- Houses a four-way hydraulic valve's spool; 3,000 a year.
- Datum: port P's x, midway between bolt rows, mounting face z 0.
- Manifold: M12 at (-77, ±46.05), (-23.8, 46.05), (0, -46.05), (53.2, ±46.05). Ports of 25: P (0, 28.55), T (-47.6, 28.55), A and B (∓23.8, -28.55). X (-59.5, -26.95), Y (35.7, 27.05). Pins of 6: (17.5, 50.85), (-47.6, -46.05).
- Pilot valve at z 126: P and T (0, ±10.4), A (8.8, 0), B (-8.7, 0); M5 at (21.5, ±15.5), (-19, ±16.25). Its supply and drain may be X and Y, or P and T.
- Spool: diameter 31.98, axis z 46, stroke ±12, lands at x ±(11.3 to 36.3) and ±(60 to 80). Washers of 39 stop at ±80.
- Covers at x ±95: M10 on 46 x 52, oil feed 31.5 above the axis, pin of 6 at 31 below.
- 350 bar at P, A, B, cycling; 250 at T, X; 160 at Y. The pilot valve and the covers take 250, the pilot's drain side 160.
- Plugs: M6 taper under the pilot's P and T, M8 x 1 in the rib ends, ball expanders 6 x 6 in the side wall. Type plate: pins of 1.6 at x ±20.3, z 120.5, on the pilot pad's +y side.

Five curved passages round one bore call for a sand casting with a core. The pressure cycles at every shift, so I take ductile iron GJS-600 rather than grey iron.

The galleries are cored 12 mm wide at the port pitch of 23.8 mm. A core shifts, so I then cut recesses 15 mm wide and 36 mm across into them. Their flanks are the control edges, and each inner land overlaps them by 5 mm. The bore is 32 mm, which leaves 0.02 mm of play, and opens to 40 mm at x ±80 to seat the washers.

The ways to the ports are 17 x 30 mm, about the area of a 25 mm port. An arch joins the outer tank galleries, 6 mm above the others. It narrows to 27 mm to pass the drilling between the pilot and P.

Control ways are 5 mm drillings. Threads under the pilot's P and T take plugs that choose external or internal control oil. The internal supply is only for a circuit that keeps P to 250 bar, and the internal drain only for one that keeps T to 160 bar: the pilot valve takes no more. The long side walls have 2 degrees of draft from a parting at z 40.

The model, in build123d:

```python
"""Main body."""

import math
from build123d import *

BOLTS = [(u - 77, 46.05 - v) for u, v in ((0, 0), (53.2, 0), (130.2, 0), (0, 92.1), (77, 92.1), (130.2, 92.1))]
PORTS = {n: (u - 77, 46.05 - v) for n, u, v in (("T", 29.4, 17.5), ("A", 53.2, 74.6), ("P", 77, 17.5), ("B", 100.8, 74.6))}
PORT_X, PORT_Y, *PINS = [(u - 77, 46.05 - v) for u, v in ((17.5, 73), (112.7, 19), (94.5, -4.8), (29.4, 92.1))]
BOLT_HOLE, BOLT_SEAT, CLAMP_H = 14, 20, 41
PORT_D, PORT_DEPTH, PORT_SEAL = 25, 16, (33, 2.4)
XY_D, XY_DEPTH, XY_SEAL = 11, 8, (19, 2)
PIN_D = 6
PIN_IN = 10
PILOT_BOLTS = [(21.5 - u, v - 15.5) for u, v in ((0, 0), (40.5, -0.75), (40.5, 31.75), (0, 31))]
PILOT_PORTS = {n: (21.5 - u, v - 15.5) for n, u, v in (("P", 21.5, 25.9), ("T", 21.5, 5.1), ("A", 12.7, 15.5), ("B", 30.2, 15.5))}
PILOT_PORT_D = 6.5
PILOT_PIN, PILOT_PIN_HOLE = (21.5 - 33, 31.75 - 15.5), (4, 5)  # for a valve that has the standard's locating pin
BODY_L, BODY_W, BODY_H = 190, 72, 126
DRAFT, STOCK, PARTING = 2, 3, 40  # for the foundry
DECK_L, DECK_H, LEDGE_L, LEDGE_H, BODY_R = 131, 113, 185, 88, 3
FLANGE_L, FLANGE_W, FLANGE_H, FLANGE_RAKE, FLANGE_R = 150, 117, 43, 20.5, 6
FLANGE_X = (BOLTS[0][0] + BOLTS[2][0]) / 2
HUMP_LEAN, HUMP_KNEE, HUMP_RISE, POCKET_W = 13.5, 84, 35, 26
PAD_L, PAD_W, RIB_END, RIB_W, RIB_H = 80, 46, 81, 25, 120
AXIS_H, BORE, CORE_D = 46, 32, 26
PITCH, GALLERY_W, GALLERY_D = PORTS["B"][0], 12, 44  # galleries T, A, P, B, T
RECESS_W, RECESS_D = 15, 36  # cut into each cored gallery: its flanks are the control edges
LEAD_IN, LEAD_ANGLE = 0.5, 30  # a side, where the spool enters its bore
ARCH_Y, ARCH_W, ARCH_TOP, ARCH_H, ARCH_R = -4.5, 38, 90, 16, 30  # joins the tank galleries
WAIST_W, WAIST_L = 27, 10  # where the arch passes beside the internal pilot supply
LEG_H, LEG_D, LEG_W, PORT_CORE = 23, 30, 17, 21  # cored ways from gallery to port
LAND_D, CORE_R = 39, 3  # the legs widen only outside this circle, clear of the control edges
CHAMBER_D, SHOULDER = 40, 80  # spring chamber; the washer never reaches the cover's joint
WAY_D, WAY_H, WAY_PAST, RISER_LEAN, FEED_H, FEED_TOP = 5, 105, 1, 3, 31.5, 103  # pilot drillings
SELECTOR_H, SELECTOR_THREAD, EXPANDER = 100, 8, (6, 6)
RIB_SEAT, RIB_SEAT_X, RIB_THREAD = 15, 79.5, 9.5  # for a plug M8 x 1
M10_THREAD, M10_HOLE, M5_THREAD, M5_HOLE = 21, 26, 11, 14
COVER_SCREWS = (46, 52)
COVER_PIN = -31
TYPE_PIN = (1.6, 3)
TYPE_PINS = [(-20.3, 0), (20.3, 0)]
TYPE_H = 120.5
LOW = (Align.CENTER, Align.CENTER, Align.MIN)
CUT = Mode.SUBTRACT
DOWN = (0, 0, -1)


def tan(angle):
    return math.tan(math.radians(angle))


def rod(d, z0, z1, mode=Mode.ADD):
    with Locations((0, 0, z0)):
        Cylinder(d / 2, z1 - z0, align=LOW, mode=mode)


def cone(d0, d1, z0, z1, mode=Mode.ADD):
    with Locations((0, 0, z0)):
        Cone(d0 / 2, d1 / 2, z1 - z0, align=LOW, mode=mode)


def lead_in(d, z, width=LEAD_IN, mode=CUT):
    """Widens the mouth of a bore that opens upward at z."""
    cone(d, d + 2 * width, z - width / tan(LEAD_ANGLE), z, mode)


def drill(at, along, d, depth, lead=0, mode=CUT):
    with Locations(Plane(at, z_dir=along)):
        rod(d, -lead, depth, mode)


def wall_y(z):
    return BODY_W / 2 - abs(z - PARTING) * tan(DRAFT)


def drillings():
    """The deep pilot ways of the main body, each as its mouth and its end."""
    lean = WAY_H * tan(RISER_LEAN)
    (xx, xy), (yx, yy), (px, py), (tx, ty) = PORT_X, PORT_Y, PILOT_PORTS["P"], PILOT_PORTS["T"]
    return {"X riser": ((xx, xy, 0), (xx, xy + lean, WAY_H)),
            "Y riser": ((yx, yy, 0), (yx, yy - lean, WAY_H)),
            "X cross": ((xx, wall_y(WAY_H), WAY_H), (xx, xy + lean - WAY_D / 2, WAY_H)),
            "Y cross": ((yx, wall_y(WAY_H), WAY_H), (yx, ty, WAY_H)),
            "supply": ((-RIB_SEAT_X, py, WAY_H), (px, py, WAY_H)),
            "drain": ((RIB_SEAT_X, ty, WAY_H), (tx, ty, WAY_H)),
            "right feed": ((BODY_L / 2, 0, AXIS_H + FEED_H), (*PILOT_PORTS["A"], FEED_TOP)),
            "left feed": ((-BODY_L / 2, 0, AXIS_H + FEED_H), (*PILOT_PORTS["B"], FEED_TOP)),
            "internal supply": ((px, py, BODY_H), (px, py, AXIS_H + BORE / 2)),
            "internal drain": ((tx, ty, BODY_H), (tx, ty, ARCH_TOP - 2))}


TYPE_SEAT = Plane((0, PAD_W / 2 + (BODY_H + STOCK - TYPE_H) * tan(1), TYPE_H), x_dir=(-1, 0, 0), z_dir=(0, 1, tan(1)))


def body_flange():
    """The bolting flange, with the humps that rise between the bolt pockets."""
    with BuildPart() as flange:
        with BuildSketch(Plane.XY.offset(PARTING)) as plan:
            inner = BODY_W / 2 - 1
            long = FLANGE_L / 2 + (FLANGE_W / 2 - inner) * tan(FLANGE_RAKE)
            half = [(long + 10, inner), (long, inner), (FLANGE_L / 2, FLANGE_W / 2), (-FLANGE_L / 2, FLANGE_W / 2), (-long - 3 * tan(FLANGE_RAKE), inner - 3)]
            with Locations((FLANGE_X, 0)):
                Polygon(*half, *[(x, -y) for x, y in half[::-1]], align=None)
            fillet(plan.vertices().filter_by(lambda v: abs(v.X - FLANGE_X) < long + 0.5), FLANGE_R)
        extrude(amount=FLANGE_H - PARTING, taper=HUMP_LEAN)
        extrude(plan.sketch, amount=-PARTING - STOCK, taper=1)
        with BuildSketch(Plane.YZ.offset(FLANGE_X)) as hump:
            knee = FLANGE_W / 2 - (HUMP_KNEE - PARTING) * tan(HUMP_LEAN)
            half = [(FLANGE_W / 2, PARTING), (knee, HUMP_KNEE), (knee - 20, HUMP_KNEE + 20 * tan(HUMP_RISE))]
            Polygon(*half, *[(-y, z) for y, z in half[::-1]], align=None)
            fillet(hump.vertices().group_by(Axis.Y)[1], 5)
        extrude(amount=BOLTS[2][0] - FLANGE_X, both=True)
        with BuildPart(mode=CUT) as pockets:
            with BuildSketch(Plane.XY.offset(FLANGE_H)):
                with Locations(*[(x, y + math.copysign(20, y)) for x, y in BOLTS]):
                    SlotCenterToCenter(40, POCKET_W, rotation=90)
            extrude(amount=60, taper=-2.5)
            fillet(pockets.edges().group_by(Axis.Z)[0], 3)
        lips = flange.edges().filter_by(Axis.X).filter_by_position(Axis.Z, FLANGE_H - 0.1, FLANGE_H + 0.1)
        fillet(lips.filter_by(lambda e: abs(e.center().Y) > FLANGE_W / 2 - 1), 1.5)
    return flange.part


def body_casting():
    """The main body's outside as cast, with stock on base, pad and ends."""
    with BuildPart() as casting:
        with BuildSketch(Plane.XZ) as side:
            end = BODY_L / 2 + STOCK
            half = [(end, -STOCK), (end + 1, PARTING), (end, LEDGE_H), (LEDGE_L / 2, LEDGE_H), (DECK_L / 2, DECK_H)]
            Polygon(*half, *[(-x, z) for x, z in half[::-1]], align=None)
            fillet(side.vertices().group_by(Axis.Y)[-1], 5)
            fillet(side.vertices().filter_by(lambda v: abs(abs(v.X) - LEDGE_L / 2) < 0.1), 2)
        extrude(amount=BODY_W, both=True)
        with BuildSketch(Plane.YZ):
            half = [(wall_y(z), z) for z in (-STOCK, PARTING, BODY_H)]
            Polygon(*half, *[(-y, z) for y, z in half[::-1]], align=None)
        extrude(amount=BODY_L, both=True, mode=Mode.INTERSECT)
        fillet(casting.edges().filter_by(Axis.X).group_by(Axis.Z)[-1], BODY_R)
        add(body_flange())
        for s, (x, _) in ((-1, BOLTS[0]), (1, BOLTS[2])):  # coves along the corner pockets
            with BuildSketch(Plane.YZ.offset(x - s * 4)):
                with Locations((0, FLANGE_H)):
                    Rectangle(2 * (wall_y(FLANGE_H) + BODY_R - 0.5), 2 * BODY_R - 1)
                with Locations((0, FLANGE_H + BODY_R - 0.1)), GridLocations(2 * (wall_y(FLANGE_H) + BODY_R - 0.2), 0, 2, 1):
                    Circle(BODY_R, mode=CUT)
            extrude(amount=s * 19.5)
        for s, port in ((-1, "P"), (1, "T")):  # ribs over the pilot supply and drain
            with BuildPart() as rib:
                with BuildSketch(Plane.XY.offset(RIB_H)):
                    with Locations((s * RIB_END / 2, PILOT_PORTS[port][1])):
                        RectangleRounded(RIB_END, RIB_W - 1, 3)
                extrude(amount=LEDGE_H - RIB_H, taper=-1)
                fillet(rib.edges().group_by(Axis.Z)[-1], 2)
        with BuildSketch(Plane.XY.offset(BODY_H + STOCK)):
            RectangleRounded(PAD_L, PAD_W, 3)
        extrude(amount=WAY_H - BODY_H, taper=-1)
        feet = casting.edges().filter_by_position(Axis.Z, LEDGE_H + 1, DECK_H + 0.01)
        fillet(feet.filter_by(lambda e: all(abs(v.Y) < PAD_W / 2 + 1 and v.Z < DECK_H + 0.01 for v in e.vertices())), 2)
    return casting.part


def body_core():
    """Bore, five galleries, the arch that joins the tank galleries, and the ways to the ports."""
    with BuildPart() as core:
        outer = 2 * PITCH + GALLERY_W / 2
        with BuildSketch(Plane.XY) as plan:
            with Locations((0, ARCH_Y)):
                Rectangle(BODY_L, ARCH_W)
            with Locations((0, ARCH_Y + ARCH_W / 2)):
                Trapezoid(WAIST_L + 2 * (ARCH_W - WAIST_W), ARCH_W - WAIST_W, 45, rotation=180, align=(Align.CENTER, Align.MIN), mode=CUT)
            fillet(plan.vertices(), 10)
        extrude(amount=BODY_H)
        with BuildSketch(Plane.XZ), Locations((0, AXIS_H)):
            RectangleRounded(2 * outer, 2 * (ARCH_TOP - AXIS_H), ARCH_R)
            RectangleRounded(2 * (outer - GALLERY_W), 2 * (ARCH_TOP - ARCH_H - AXIS_H), ARCH_R - ARCH_H, mode=CUT)
        extrude(amount=ARCH_W, both=True, mode=Mode.INTERSECT)
        fillet(core.edges().filter_by(lambda e: abs((e % 0.5).Y) < 0.9 and abs((e % 0.5).X) > 0.1), CORE_R)
        split(bisect_by=Plane.XY.offset(AXIS_H + 1))
        for x, y in (*PORTS.values(), (2 * PITCH, None)):
            with BuildPart() as gallery:
                with BuildSketch(Plane.YZ.offset(x)) as outline:
                    with Locations((0, AXIS_H)):
                        Circle(GALLERY_D / 2)
                    if y:
                        SlotCenterPoint((y / 2, (AXIS_H + LEG_H) / 2), (y, LEG_H), LEG_D - 2)
                        fillet(outline.vertices().filter_by(lambda v: abs(math.hypot(v.X, v.Y - AXIS_H) - GALLERY_D / 2) < 0.1), 30)
                extrude(amount=GALLERY_W / 2, both=True)
                fillet(gallery.edges().group_by(Axis.X)[0] + gallery.edges().group_by(Axis.X)[-1], CORE_R)
        for x, y in PORTS.values():
            with BuildPart() as leg:
                with BuildSketch(Plane.YZ.offset(x)) as outline:
                    SlotCenterPoint((y / 2, (AXIS_H + LEG_H) / 2), (y, LEG_H), LEG_D)
                    with Locations((0, AXIS_H)):
                        Circle(LAND_D / 2, mode=CUT)
                    fillet(outline.vertices().sort_by_distance((0, AXIS_H, 0))[:2], CORE_R + 0.5)
                extrude(amount=LEG_W / 2, both=True)
                fillet(leg.edges().group_by(Axis.X)[0] + leg.edges().group_by(Axis.X)[-1], CORE_R)
            with BuildPart() as port:
                with Locations((x, y, -STOCK)):
                    Cylinder(PORT_CORE / 2, LEG_H + STOCK + 4, align=LOW)
                fillet(port.edges().group_by(Axis.Z)[-1], 6)
        with Locations(Plane.YZ * Pos(0, AXIS_H)):
            Cylinder(CORE_D / 2, BODY_L + 4 * STOCK)
    return core.part


with BuildPart() as body:
    add(body_casting())
    Box(BODY_L, 2 * FLANGE_W, BODY_H, align=LOW, mode=Mode.INTERSECT)
    add(body_core(), mode=CUT)
    with BuildPart(mode=CUT):  # mounting face
        with Locations(*BOLTS):
            rod(BOLT_HOLE, 0, CLAMP_H)
            rod(BOLT_SEAT, CLAMP_H, BODY_H)
        with Locations(*PORTS.values()):
            rod(PORT_D, 0, PORT_DEPTH)
            rod(PORT_SEAL[0], 0, PORT_SEAL[1])
        with Locations(PORT_X, PORT_Y):
            rod(XY_D, 0, XY_DEPTH)
            rod(XY_SEAL[0], 0, XY_SEAL[1])
        with Locations(*PINS):
            rod(PIN_D, 0, PIN_IN + 1)
    with BuildPart(mode=CUT):  # spool bore and cover faces
        with Locations(*[Plane((s * BODY_L / 2, 0, AXIS_H), x_dir=(0, 1, 0), z_dir=(-s, 0, 0)) for s in (1, -1)]):
            rod(CHAMBER_D, 0, BODY_L / 2 - SHOULDER)
            with GridLocations(*COVER_SCREWS, 2, 2):
                rod(10, 0, M10_THREAD)
                rod(8.5, 0, M10_HOLE)
        for s in (1, -1):
            drill((s * BODY_L / 2, 0, AXIS_H + COVER_PIN), (-s, 0, 0), PIN_D, PIN_IN + 1, mode=Mode.ADD)
            with Locations(Plane((0, 0, AXIS_H), z_dir=(s, 0, 0))):
                lead_in(BORE, SHOULDER, mode=Mode.ADD)
        with Locations(Plane.YZ * Pos(0, AXIS_H)):
            rod(BORE, -SHOULDER, SHOULDER)
            for k in range(-2, 3):
                rod(RECESS_D, k * PITCH - RECESS_W / 2, k * PITCH + RECESS_W / 2)
    with BuildPart(mode=CUT):  # pilot face and pilot ways
        with Locations(*PILOT_BOLTS):
            rod(5, BODY_H - M5_THREAD, BODY_H)
            rod(4.2, BODY_H - M5_HOLE, BODY_H)
        drill((*PILOT_PIN, BODY_H), DOWN, *PILOT_PIN_HOLE, mode=Mode.ADD)
        with Locations(*PILOT_PORTS.values()):
            rod(PILOT_PORT_D, SELECTOR_H, BODY_H)
        with Locations(PILOT_PORTS["P"], PILOT_PORTS["T"]):
            rod(6, SELECTOR_H - SELECTOR_THREAD, SELECTOR_H)
        for name, (mouth, end) in drillings().items():
            way = Vector(end) - Vector(mouth)
            with Locations(Plane(mouth, z_dir=way)):
                rod(WAY_D, -2, way.length + WAY_PAST)
                if name in ("X cross", "Y cross"):
                    rod(EXPANDER[0], -2, EXPANDER[1])
                if name in ("supply", "drain"):
                    rod(RIB_SEAT, -10, 0)
                    rod(8, 0, RIB_THREAD)
                    rod(7, 0, RIB_THREAD + 2.5)
        with Locations(TYPE_SEAT), Locations(*TYPE_PINS):
            rod(TYPE_PIN[0], -TYPE_PIN[1], 1)

result = body.part
```
